- 100,000 a year, for the gearbox of a toy figure. The part drives the crank that waves the figure's arms.
- It sits on top of an upright steel shaft. Heights are from the floor of its chamber.
- Shaft: 2 mm thick up to 0.2 mm, then a short cone to 1.7 mm, knurled, ending at 2.9 mm.
- It turns a 30-tooth PA6 face gear of module 0.5, at 3 to 1. That gear's axis is level; its teeth cross the pinion between 2.3 and 3.3 mm, and their roots lie 3.3 mm from the shaft's axis.
- A drum turns overhead, 4.2 mm above the floor.
- A clutch beyond the face gear slips at 55 mN m at most.
- Speed up to 260 rpm, in grease.

Three to one against 30 teeth means ten teeth. At that count standard teeth would be undercut, so I shift them outward by 0.3 of the module. The tip diameter is then 6.15 mm, which leaves 0.2 mm to the face gear's roots.

The clutch caps the load at 55 / 3 = 18 mN m, or about 7 N at the teeth. Moulded acetal carries that, and it runs well on the PA6 gear.

The cone on the shaft is a poor stop, so the bore is blind: 1.67 mm across for a press on the knurl and 2.7 mm deep. The pinion goes down until the shaft's end meets the bottom, which sets its foot 0.2 mm above the chamber floor without a gauge. The closed end is 0.7 mm thick and also gives the mould a place for its gate, away from the teeth. At 3.4 mm long, the pinion covers the whole width of the face gear's teeth and stops short of the drum.

The model, in build123d:

```python
"""Top pinion. z = 0 is its foot, 0.2 mm above the chamber's floor; the heights among the sizes below count from the ground under the toy."""

import math
from build123d import *

RIB = 1.5  # thickness of the chamber's floor
PLAY = 0.2  # a side, between mouldings that move
THICK, SHAFT, THIN = 2.6, 2, 1.7  # the steel shafts step down, so that each gear has a stop and passes over the knurls of the others
TIGHT = -0.03
LEAD = (0.4, 0.15)
WHEEL_D = 18
AXLE_Z = WHEEL_D / 2
MITRE_TOE = 2
MITRE_BACK = 6.35
MODULE, SHIFT, BACKLASH = 0.5, 0.3, 0.1
PINION_TEETH = 10
FACE = 2.6
CEILING = 39
LAY_Z = 23.1
GEAR_Z = 23.8
TOP_PINION = (CEILING + RIB + PLAY, 44.1)
UPRIGHT_STEPS = [(SHAFT, AXLE_Z + MITRE_TOE, AXLE_Z + MITRE_BACK), (THICK, AXLE_Z + MITRE_BACK, LAY_Z), (3.8, LAY_Z, GEAR_Z), (THICK, GEAR_Z, GEAR_Z + FACE),
                 (SHAFT, GEAR_Z + FACE, TOP_PINION[0]), (THIN, TOP_PINION[0], TOP_PINION[1] - 0.7)]


def turned(points, at=(0, 0, 0), axis=(0, 0, 1)):
    """A solid of revolution through points (radius, height)."""
    round_ = Solid.revolve(Face(Wire.make_polygon([(r, 0, h) for r, h in points])), 360, Axis.Z)
    return round_.moved(Plane(at, z_dir=axis).location)


def bore(d, start, end, both_ends=False):
    """A hole along z, with a lead-in where it starts."""
    long, mouth = math.copysign(LEAD[0], end - start), d / 2 + LEAD[1]
    far = [(d / 2, end - long), (mouth, end)] if both_ends else [(d / 2, end)]
    return turned([(0, start), (mouth, start), (d / 2, start + long), *far, (0, end)])


PRESSURE = math.radians(20)


def half_tooth(teeth, shift, r, module=MODULE, pressure=PRESSURE):
    """Half the angle that an involute tooth takes at radius r."""
    pitch = module * teeth / 2
    a = math.acos(min(pitch * math.cos(pressure) / r, 1))
    thick = module * (math.pi / 2 + 2 * shift * math.tan(pressure)) - BACKLASH / 2
    return thick / (2 * pitch) + math.tan(pressure) - pressure - math.tan(a) + a


def flank(teeth, shift, top=1.0, module=MODULE, pressure=PRESSURE):
    """Radius and half angle of a flank at its root, middle and tip."""
    pitch = module * teeth / 2
    root, tip = pitch + module * (shift - 1.25), pitch + module * (shift + top)
    return [(r, half_tooth(teeth, shift, r, module, pressure)) for r in (root, (root + tip) / 2, tip)]


def toothed(teeth, points, z=0.0, phase=0.0):
    """A wheel's outline from three points of one flank; phase turns it by parts of a pitch."""
    edges, pitch = [], 2 * math.pi / teeth
    place = lambda k, way, r, a: (r * math.cos((k + phase) * pitch + way * a), r * math.sin((k + phase) * pitch + way * a), z)
    for k in range(teeth):
        up, down = [place(k, -1, *p) for p in points], [place(k, 1, *p) for p in points[::-1]]
        edges += [Edge.make_three_point_arc(*up), Edge.make_line(up[2], down[0]), Edge.make_three_point_arc(*down), Edge.make_line(down[2], place(k + 1, -1, *points[0]))]
    return Wire(edges)


def spur(teeth, z0, z1, phase=0.0):
    """Pinions are shifted out, and their wheels in by as much."""
    points = flank(teeth, SHIFT, 0.85) if teeth <= PINION_TEETH else flank(teeth, -SHIFT)
    return Solid.extrude(Face(toothed(teeth, points, z0, phase)), Vector(0, 0, z1 - z0))


with BuildPart() as pinion:
    add(spur(PINION_TEETH, 0, TOP_PINION[1] - TOP_PINION[0]))
    add(bore(THIN + TIGHT, 0, UPRIGHT_STEPS[-1][2] - TOP_PINION[0]), mode=Mode.SUBTRACT)

result = pinion.part
```
